A gas purifier's cartridge hangs inside a pressure shell that is unscrewed by hand at each change. Design that shell. Depths count down the axis from the head's shoulder, where the shell must stop.

- Head's boss: 1-1/2-16 UN-2A thread, full from 3.2 to 13.4 mm; then a 34.85 mm nose to 25 mm.
- O-ring on the nose: 2.62 mm cord on a 30.81 mm root, centred at 22 mm. It must survive repeated fitting.
- Cartridge: 31 mm across, down to 111.6 mm, with gas flowing all round it.
- Spring below it: 12 mm across, 19 N, standing at 118 mm.
- Outside: a label 63.5 mm high needs a plain cylinder.
- Pressure: 207 bar working, 310 bar proof.
- Room: 60 mm across, 145 mm long. Light weight matters, as pipes carry it.
- Yearly need: 1,500, with no money for forming dies.

Weight and pressure together point to aluminium 6061-T6, turned from bar and black anodised. Dies are ruled out, and a welded floor would soften the metal.

A 33 mm bore leaves 1 mm round the cartridge for gas. With a 44 mm barrel the wall is 5.5 mm, and hoop stress at 207 bar is 74 MPa. The floor is 8 mm thick, flat under the spring, with a 3.5 mm corner radius to ease the bending there.

Thread and sealing land are cut in one chucking, so they share an axis. The land is 34.93 mm, which squeezes the O-ring by 21%. The ring, about 36.05 mm across, passes the 36.4 mm thread crests if the shell is held central, and meets a 20° lead-in beyond the thread relief.

The top widens to 50.8 mm to put metal round the thread. Eight ball-milled flutes, 1 mm deep, give the hand a grip there and run out into the taper.

The part in OpenSCAD (millimetres):

```openscad
// Shell. Origin: the middle of the closed end.

$fn = 96;

BODY_D = 50.8;
EDGE = 0.4;  // broken edges
THREAD_D = 38.1;
THREAD_MINOR = 36.4;
THREAD_L = 13.5;
RELIEF_W = 3.2;
SHELL_RELIEF_D = 38.5;
BOSS_L = 25;
LAND_D = 34.93;
LEAD_ANGLE = 20;
LEAD_L = (THREAD_MINOR - LAND_D) / 2 / tan(LEAD_ANGLE);
SHELL_L = 126;
BARREL_D = 44;
FOOT_R = 2.5;
BAND_L = 36.5;
TAPER_ANGLE = 25;
BLEND_R = 15;
BAND_Z = SHELL_L - BAND_L;
TAPER_Z = BAND_Z - (BODY_D - BARREL_D) / 2 / tan(TAPER_ANGLE);
FLUTES = 8;
FLUTE_R = 8;
FLUTE_DEPTH = 1;
FLUTE_Z = 110.5;
FLUTE_CENTRE = BODY_D / 2 + FLUTE_R - FLUTE_DEPTH;
FLUTE_FIRST = 180 / FLUTES;
BORE_D = 33;
FLOOR = 8;
FLOOR_R = 3.5;
LAND_DEPTH = BOSS_L + 1;

// The half section of a turned piece, from [diameter, height] corners.
function half(corners) = [for (c = corners) [c[0] / 2, c[1]]];

// Points along an arc, from angle a to angle b.
function arc(centre, r, a, b, steps = 16) =
    [for (i = [0 : steps]) let (t = a + (b - a) * i / steps)
        centre + r * [cos(t), sin(t)]];

thread_z = SHELL_L - THREAD_L;
land_z = SHELL_L - LAND_DEPTH;
relief_z = thread_z - RELIEF_W;

outside = concat(
    [[0, 0]],
    arc([BARREL_D / 2 - FOOT_R, FOOT_R], FOOT_R, -90, 0),
    arc([BARREL_D / 2 + BLEND_R, TAPER_Z - BLEND_R * tan(TAPER_ANGLE / 2)],
        BLEND_R, 180, 180 - TAPER_ANGLE),
    half([[BODY_D, BAND_Z], [BODY_D, SHELL_L - EDGE], [BODY_D - 2 * EDGE, SHELL_L]])
);

// Thread, relief, lead-in, sealing land and bore
inside = concat(
    half([
        [THREAD_D + 2 * EDGE, SHELL_L], [THREAD_D, SHELL_L - EDGE], [THREAD_D, thread_z],
        [SHELL_RELIEF_D, thread_z], [SHELL_RELIEF_D, relief_z],
        [THREAD_MINOR, relief_z], [LAND_D, relief_z - LEAD_L], [LAND_D, land_z],
        [BORE_D, land_z - (LAND_D - BORE_D) / 2]
    ]),
    arc([BORE_D / 2 - FLOOR_R, FLOOR + FLOOR_R], FLOOR_R, 0, -90),
    [[0, FLOOR]]
);

// A round-ended cutter, centred on the lower edge of the band.
module flute() {
    rotate_extrude($fn = 48)
        intersection() {
            hull()
                for (z = [2 * BAND_Z - FLUTE_Z, FLUTE_Z])
                    translate([0, z]) circle(FLUTE_R);
            square([2 * FLUTE_R, SHELL_L]);
        }
}

module shell() {
    difference() {
        rotate_extrude() polygon(concat(outside, inside));
        for (i = [0 : FLUTES - 1])
            rotate([0, 0, FLUTE_FIRST + i * 360 / FLUTES])
                translate([FLUTE_CENTRE, 0, 0]) flute();
    }
}

shell();
```
